- Innermost length of a drone's removable starboard wing. Crews slide it on and off the fuselage every flying day.
- Datum: x outboard from the centre plane, y aft from the nose, z up. It spans x 145 to 465.
- Section: leading edge y 298 to 318, trailing edge y 586, thickness 34.6 to 29.8 mm.
- Two 12 mm carbon tubes stand out of the fuselage and pass right through, at y 385, z 155 and y 470, z 151.
- An M6 rod at y 427, z 152 reaches 9.8 mm past the root face and draws the wing home.
- A servo lead with its plug passes the root at y 448, z 152 through a 13 mm duct.
- Outer neighbour, glued on: 3 mm pegs, 4 mm long, at y 350, z 153.0 and y 427, z 154.9. A 3 mm hinge rod crosses this joint at y 529.5, z 145.6 and ends 11.5 mm inside.
- Lift on the whole wing: 110 N.
- 25 a year.

The difficulty is threading two long tubes blind through a thin shell, day after day. Each tube runs in 12 mm long collars where the ribs cross. Every hidden collar has a funnel 3.5 mm long that opens 2 mm a side toward the root, so a tube's end can't catch on it. The bores are 12.3 mm.

I print the wing in PA12 powder, standing on its root rib with the bores upright. The skin is 0.8 mm over crossed ribs in four 80 mm bays. These carry the lift from the skin to the collars. Tunnels through the ribs empty the powder and leave the way for the servo lead.

The M6 rod would soon strip a nylon thread, so a brass insert 12.7 mm long is melted into an 8 mm hole. A 16 mm boss and a web tie it to the root. The outer face has holes for the two pegs and a socket for the hinge rod.

The part in CadQuery (millimetres):

```python
"""Starboard inner wing. Here x runs to port: the wing is drawn on the port side, then mirrored to x -145 to -465."""

import math
import cadquery as cq

LENGTH = 990
EDGE = 1.0  # thickness of a trailing edge
WING_TE = 586
ROOT_X = 145
AILERON_X = 465
TIP_X = 805
WING = (
    (ROOT_X, 298, WING_TE, 148, 128, 14.4, 34.6),  # NACA 5412 at 4 degrees
    (TIP_X, 340, WING_TE, 150, 145.7, 7.4, 24.6),  # NACA 3410 at 1 degree
)
SKIN = 0.8  # wing, tail and control surfaces
FRAME = 1.2
RIB_CAP = 2.8  # what a lightening hole leaves of a rib, skin included
PLAY = 0.3  # of a tube, rod or peg in its printed hole
LEAD_IN = 0.4
PEG_D, PEG_L = 3, 4
M6_INSERT = (8, 12.7)
JOINER_D = 12
JOINERS = ((385, 155), (470, 151))  # y, z
COLLAR_L, POST_W = 12, 18
FUNNEL, FUNNEL_L, MOUTH = 2, 3.5, 1  # what leads a joiner into a hidden collar (a side, long) and into a root rib
LATTICE_BAYS, LATTICE_END = 4, 545
WING_PEGS = (350, 427)
WING_SCREW = (427, 152)
DUCT_AT, DUCT_D = (448, 152), 13  # passes the aileron's loose lead with its plug
AILERON_Y = 529.5
HINGE_D = 3
AILERON_SOCKET = 12


def steps(start, end, count, crowd=1.0):
    """Places from start to end; crowd over 1 sets them closer at the start."""
    return [start + (end - start) * (k / (count - 1)) ** crowd for k in range(count)]


def foil_row(rows, x):
    """The row at x, on straight lines through the two given rows."""
    t = (x - rows[0][0]) / (rows[1][0] - rows[0][0])
    return tuple(a + (b - a) * t for a, b in zip(*rows))


def foil_heights(rows, x, y):
    """Lower and upper surface of a NACA four-digit foil at x, y."""
    _, le, te, z_le, z_te, camber, thick = foil_row(rows, x)
    u = min(max((y - le) / (te - le), 0), 1)
    mid = z_le + (z_te - z_le) * u + camber * ((0.8 * u - u * u) / 0.16 if u < 0.4 else (0.2 + 0.8 * u - u * u) / 0.36)
    half = 5 * thick * (0.2969 * math.sqrt(u) - 0.126 * u - 0.3516 * u ** 2 + 0.2843 * u ** 3 - 0.1036 * u ** 4) + EDGE * u / 2
    return mid - half, mid + half


def curve(points):
    return cq.Edge.makeSpline(points, parameters=list(range(len(points))))


def foil_section(rows, x):
    """The outline across x, from the trailing edge over the nose and back."""
    _, le, te = foil_row(rows, x)[:3]
    ys = [le + (te - le) * u for u in steps(0, 1, 15, 2)]
    points = [cq.Vector(x, y, foil_heights(rows, x, y)[1]) for y in ys[::-1]] + [cq.Vector(x, y, foil_heights(rows, x, y)[0]) for y in ys[1:]]
    return cq.Wire.assembleEdges([curve(points), cq.Edge.makeLine(points[-1], points[0])])


def foil(rows, x0, x1):
    """A wing or tail panel from x0 to x1."""
    return cq.Solid.makeLoft([foil_section(rows, x) for x in (x0, x1)], True)


def room_heights(rows, x, y, inset):
    """Lower and upper surface of the room that lies that far inside a foil's skin."""
    ball = [(a * inset, b * inset, inset * math.sqrt(1 - a * a - b * b)) for a in (-0.7, -0.3, 0, 0.3, 0.7)
            for b in (-0.95, -0.8, -0.6, -0.4, -0.2, -0.1, 0, 0.1, 0.2) if a * a + b * b < 1]
    near = [(foil_heights(rows, x + a, y + b), h) for a, b, h in ball]
    return max(z[0] + h for z, h in near), min(z[1] - h for z, h in near)


def room_limit(rows, x, inset, gap, inside, outside):
    """The y between inside and outside at which the room has narrowed to gap."""
    for _ in range(18):
        y = (inside + outside) / 2
        low, high = room_heights(rows, x, y, inset)
        inside, outside = (y, outside) if high - low > gap else (inside, y)
    return inside


def room_section(rows, x, inset, y0=0, y1=LENGTH, gap=1.6):
    """The room's outline across x, between y0 and y1."""
    _, le, te = foil_row(rows, x)[:3]
    deepest = le + 0.3 * (te - le)
    front, back = room_limit(rows, x, inset, gap, deepest, le), room_limit(rows, x, inset, gap, deepest, te)
    ys = steps(max(front, y0), min(back, y1), 12, 2) if front > y0 else steps(y0, min(back, y1), 5)
    low, high = ([cq.Vector(x, y, room_heights(rows, x, y, inset)[k]) for y in ys] for k in (0, 1))
    return cq.Wire.assembleEdges([curve(high), cq.Edge.makeLine(high[-1], low[-1]), curve(low[::-1]), cq.Edge.makeLine(low[0], high[0])])


def foil_room(rows, x0, x1, inset, y0=0, y1=LENGTH, gap=1.6):
    """The room inside a panel; with a deeper inset, a tunnel through its ribs."""
    return cq.Solid.makeLoft([room_section(rows, x, inset, y0, y1, gap) for x in (x0, x1)], True)


def mid_height(rows, x, y):
    return sum(foil_heights(rows, x, y)) / 2


def rib(x0, x1, y0=0, y1=LENGTH, z0=-30, z1=200):
    """All between two stations of a panel."""
    return cq.Solid.makeBox(x1 - x0, y1 - y0, z1 - z0, cq.Vector(x0, y0, z0))


def rod(d, start, end):
    start = cq.Vector(start)
    way = cq.Vector(end) - start
    return cq.Solid.makeCylinder(d / 2, way.Length, start, way)


def bore(d, mouth, end, lead=LEAD_IN):
    """A hole with a lead-in at its mouth."""
    mouth, way = cq.Vector(mouth), (cq.Vector(end) - cq.Vector(mouth)).normalized()
    cone = cq.Solid.makeCone(d / 2 + lead + 0.1, d / 2, lead + 0.1, mouth - way * 0.1, way)
    return rod(d, mouth + way * lead, end).fuse(cone)


def funnel(d, x, at, past=0.0):
    """A cone that narrows outboard to d at x; past lengthens its mouth."""
    length = FUNNEL_L + past
    return cq.Solid.makeCone(d / 2 + FUNNEL * length / FUNNEL_L, d / 2, length, cq.Vector(x - length, *at), cq.Vector(1, 0, 0))


def on_hinge(x):
    """The point of a hinge line at that place along the span."""
    a, b = (cq.Vector(end, AILERON_Y, mid_height(WING, end, AILERON_Y)) for end in (AILERON_X, TIP_X))
    return a + (b - a) * ((x - AILERON_X) / (TIP_X - AILERON_X))


def rib_spans(end):
    """The lightening holes of a wing rib: ahead of, between and behind the joiners."""
    (front, _), (rear, _) = JOINERS
    return (0, front - POST_W / 2), (front + POST_W / 2, rear - POST_W / 2), (rear + POST_W / 2, end)


def lattice_nodes(x0, x1, line):
    """Where the ribs cross on the front (0) or rear (1) joiner's line."""
    return [x0 + (x1 - x0) / LATTICE_BAYS * (k + 0.25 + line / 2) for k in range(LATTICE_BAYS)]


def lattice(x0, x1, end, tunnel_end):
    """Crossed ribs and both end ribs of a wing section, pierced by three tunnels."""
    pitch = (x1 - x0) / LATTICE_BAYS
    lean = math.degrees(math.atan2(pitch / 2, JOINERS[1][0] - JOINERS[0][0]))
    strip = cq.Workplane("XY").box(SKIN, 400, 70, centered=(True, True, False))
    ribs = cq.Workplane("XY").add([
        strip.rotate((0, 0, 0), (0, 0, 1), angle).translate((x0 + pitch * (k + 0.25), JOINERS[0][0], 115)).val()
        for k in range(-1, LATTICE_BAYS + 1) for angle in (lean, -lean)
    ]).combine()
    ends = cq.Workplane("XY", origin=(0, 0, 115)).pushPoints([(x0 - 1, 440), (x1 + 1, 440)]).rect(4, 320).extrude(70)
    tunnels = [foil_room(WING, x0 - 4, x1 + 4, RIB_CAP, *span, 5) for span in rib_spans(tunnel_end)]
    return ribs.intersect(rib(x0, x1, 305, end)).union(ends).cut(cq.Workplane("XY").add(tunnels))


def collar(d, x0, x1, at):
    return rod(d + PLAY + 2, (x0, *at), (x1, *at))


def wing_pegs():
    return [(AILERON_X, y, mid_height(WING, AILERON_X, y)) for y in WING_PEGS]


def make_port_inner_wing():
    """Root to aileron: a skin over crossed ribs, with funnelled collars for both joiners, the wing bolt's insert and a hole for the lead."""
    y, z = WING_SCREW
    hidden = [(x - COLLAR_L / 2, at) for line, at in enumerate(JOINERS) for x in lattice_nodes(ROOT_X, AILERON_X, line) + [AILERON_X - 3]]
    collars = [collar(JOINER_D, x, x + COLLAR_L, at) for x, at in hidden + [(ROOT_X - 3, at) for at in JOINERS]]
    funnels = [funnel(JOINER_D + PLAY + 2, x, at) for x, at in hidden]
    mounts = [
        rib(ROOT_X - 2, ROOT_X + 2, JOINERS[0][0], JOINERS[1][0]),
        rod(2 * M6_INSERT[0], (ROOT_X, y, z), (ROOT_X + M6_INSERT[1] + 3, y, z)),
        rib(ROOT_X, ROOT_X + M6_INSERT[1], y - FRAME / 2, y + FRAME / 2),
        rib(AILERON_X - AILERON_SOCKET - 1.5, AILERON_X, AILERON_Y - 3.2, AILERON_Y + 3.2),
        *(rib(AILERON_X - 1.6, AILERON_X + 2, peg_y - 4, peg_y + 4) for peg_y in WING_PEGS),
    ]
    ribs = (
        lattice(ROOT_X, AILERON_X, LATTICE_END, AILERON_Y - 10)
        .union(cq.Workplane("XY").add(collars))
        .union(cq.Workplane("XY").add(funnels))
        .union(cq.Workplane("XY").add(mounts))
    )
    room = cq.Workplane(obj=foil_room(WING, ROOT_X - 1, AILERON_X + 1, SKIN)).cut(ribs)
    joiner_bores = [bore(JOINER_D + PLAY, (ROOT_X, *at), (AILERON_X + 4, *at), MOUTH) for at in JOINERS]
    holes = [
        *(funnel(JOINER_D + PLAY, x, at, 0.2) for x, at in hidden),
        bore(DUCT_D, (ROOT_X, *DUCT_AT), (ROOT_X + 3, *DUCT_AT)),
        rod(M6_INSERT[0], (ROOT_X - 1, y, z), (ROOT_X + M6_INSERT[1] + 1.5, y, z)),
        bore(HINGE_D + PLAY, on_hinge(AILERON_X), on_hinge(AILERON_X - AILERON_SOCKET)),
        *(rod(PEG_D + PLAY, (px + 1, py, pz), (px - PEG_L - 0.5, py, pz)) for px, py, pz in wing_pegs()),
    ]
    return (
        cq.Workplane(obj=foil(WING, ROOT_X, AILERON_X))
        .cut(room)
        .cut(cq.Workplane("XY").add(joiner_bores))
        .cut(cq.Workplane("XY").add(holes))
    )


result = make_port_inner_wing().mirror("YZ")
```
